The quill of a grinding machine's tailstock carries the centre that supports the work, and draws back 30 mm to release it. All distances run rearward from the centre's point with the quill on the work. The centre has a Morse 4 shank, and its socket's mouth lies at 65 mm. The tailstock's 70 mm bore runs from 115 to 340 mm, with a wiper in its first 7 mm and a cap at its end. A spring of 30 mm outside diameter pushes from the cap; it must be 105 mm long on the work. At 205 mm an M12 screw with 22 mm of thread enters from the side for the hand lever, and a clamp presses on the quill from above. A knock-out bar of up to 14 mm comes through the cap. The point carries up to 780 N across its axis, in oil and grit. Forty a year.

The quill must slide for years in a gritty bore and still hold the point steady. Nitriding steel suits this: it is turned and bored from both ends, hardened with little distortion, then ground outside and in the socket.

The outside is 69.97 mm, 0.03 under the bore, and the clamp presses that play out. On the work, 168 of the quill's 225 mm lie in the bore behind the wiper; drawn back, its end is still 20 mm short of the cap. Under 780 N its bending moves the point by only about 0.002 mm.

The Morse socket is 107 mm deep. A 20 mm passage lets the knock-out bar reach the centre. From 235 mm on, a 32 mm pocket takes the spring, which gives it its 105 mm. Its inner corner has a 0.8 mm radius against cracks.

At the lever screw the wall is 25 mm thick, so the 22 mm thread stays out of the bar's way.

The part in build123d (millimetres):

```python
"""Quill."""

from build123d import *

CUT = Mode.SUBTRACT
PLANES = {"x": Plane.YZ, "y": Plane.XZ, "z": Plane.XY}
SHOULDER_R = 0.8
CENTRE_OUT = 65
MORSE_D = 31.267
MORSE_TAPER = 0.0519
MORSE_DEPTH = 107
QUILL_D = 70
QUILL_END = 290
QUILL_PIN = 205
SPRING_SEAT = 235
QUILL_FIT = QUILL_D - 0.03
QUILL_BORE = 20
QUILL_PIN_D = 12


def start_plane(axis, span):
    return PLANES[axis].offset(-max(span) if axis == "y" else min(span))


def push(sketch, axis, span, mode):
    extrude(sketch, amount=abs(span[1] - span[0]), dir=PLANES[axis].z_dir, mode=mode)


def rod(axis, span, d, centres=((0, 0),), mode=Mode.ADD):
    with BuildSketch(start_plane(axis, span)) as shape:
        with Locations(*[centre[:2] for centre in centres]):
            Circle(d / 2)
    push(shape.sketch, axis, span, mode)


def bore(axis, span, d, centres=((0, 0),)):
    rod(axis, span, d, centres, CUT)


def turned(start, *steps, mode=Mode.ADD):
    """Revolved about Z from start. A step is (diameter, to), a cone (first diameter, last diameter, to)."""
    outline, z = [(0, start)], start
    for *d, to in steps:
        outline += [(d[0] / 2, z), (d[-1] / 2, to)]
        z = to
    with BuildSketch(Plane.XZ) as shape:
        Polygon(*dict.fromkeys(outline + [(0, z)]), align=None)
    revolve(shape.sketch, Axis.Z, mode=mode)


def round_edges(rims):
    """Each is (diameter, z) about Z, or (diameter, centre)."""
    rims = [(d, Vector(at if isinstance(at, tuple) else (0, 0, at))) for d, at in rims]
    return [e for e in edges().filter_by(GeomType.CIRCLE) if any(abs(2 * e.radius - d) + (e.arc_center - at).length < 0.005 for d, at in rims)]


def lead_in(size, *rims):
    chamfer(round_edges(rims), size)


def shoulder_radius(*corners):
    """Against cracks in a hardened shaft."""
    fillet(round_edges(corners), SHOULDER_R)


def morse_socket(mouth, way):
    """MT4 socket."""
    turned(mouth, (MORSE_D, MORSE_D - MORSE_TAPER * MORSE_DEPTH, mouth + way * MORSE_DEPTH), mode=CUT)


with BuildPart() as part:
    turned(CENTRE_OUT, (44, QUILL_FIT, CENTRE_OUT + 16), (QUILL_FIT, QUILL_END))
    morse_socket(CENTRE_OUT, 1)
    turned(CENTRE_OUT, (QUILL_BORE, SPRING_SEAT), (32, QUILL_END), mode=CUT)
    lead_in(1.5, (QUILL_FIT, QUILL_END), (32, QUILL_END))
    shoulder_radius((32, SPRING_SEAT))
    bore("x", (-QUILL_D / 2, 0), QUILL_PIN_D, [(0, QUILL_PIN)])

result = part.part
```
